A worm wheel on an upright shaft needs holding at the right height above the foot bearing. This part does that, and turns with the shaft at 35 rpm in ISO VG 320 oil.

Heights count from the upper face of the bearing's inner ring.

- **Bearing 30206:** inner ring 30 bore, about 42 across at that face. Its rollers and cage, outside this, turn at another speed.
- **Shaft:** ground to 30 up to 30.75, then 32.
- **Wheel:** tin bronze, hub 36 long and 54 across, bore 32 with 0.8 chamfers. Its mid-plane must lie on the worm's axis, at 47.75.

The bearing carries 3.8 kN sideways, and its tapered rollers turn that into 3.8 / (2 × 1.6) = 1.2 kN upward on its inner ring. When the bearing is pressed on, that force also passes through here.

One per pump, 300 pumps a year.

The length is what matters, because it sets the wheel's throat level with the worm. The hub's underside lies at 47.75 − 18 = 29.75, so that is the spacer's length. At this length it bears on the hub, 1 below the shaft's step.

A plain sleeve does the job. I turn it from C45 tube, part it off and face it to length. It needs no hardening: nothing slides on it, since bearing ring, shaft and wheel all turn together.

The bore is 30.2, which slips over the ground journal without scoring it. The outside is 39, so it stays within the inner ring's face and clear of the cage. Its edges are chamfered 0.5.

On the hub it bears between the bore's chamfer, at 33.6, and its own, at 38. That is about 250 mm², less the keyway, so 1.2 kN gives about 5 MPa on the bronze.

The model, in OpenSCAD:

```openscad
// Wheel spacer.

$fn = 96;

WHEEL_HUB_L = 36;
WORM_Z = 114;
FOOT_BEARING = [30, 62, 17.25];
SHAFT_BOTTOM = 49;
SPACER_D = 39;
SPACER_Z = SHAFT_BOTTOM + FOOT_BEARING[2];
WHEEL_BOTTOM = WORM_Z - WHEEL_HUB_L / 2;
CHAMFER = 0.5;


module ring(bore, outside, width, c) {
    ri = bore / 2;
    ro = outside / 2;
    rotate_extrude()
        polygon([
            [ri + c, 0], [ro - c, 0],
            [ro, c], [ro, width - c],
            [ro - c, width], [ri + c, width],
            [ri, width - c], [ri, c]
        ]);
}


ring(FOOT_BEARING[0] + 0.2, SPACER_D, WHEEL_BOTTOM - SPACER_Z, CHAMFER);
```
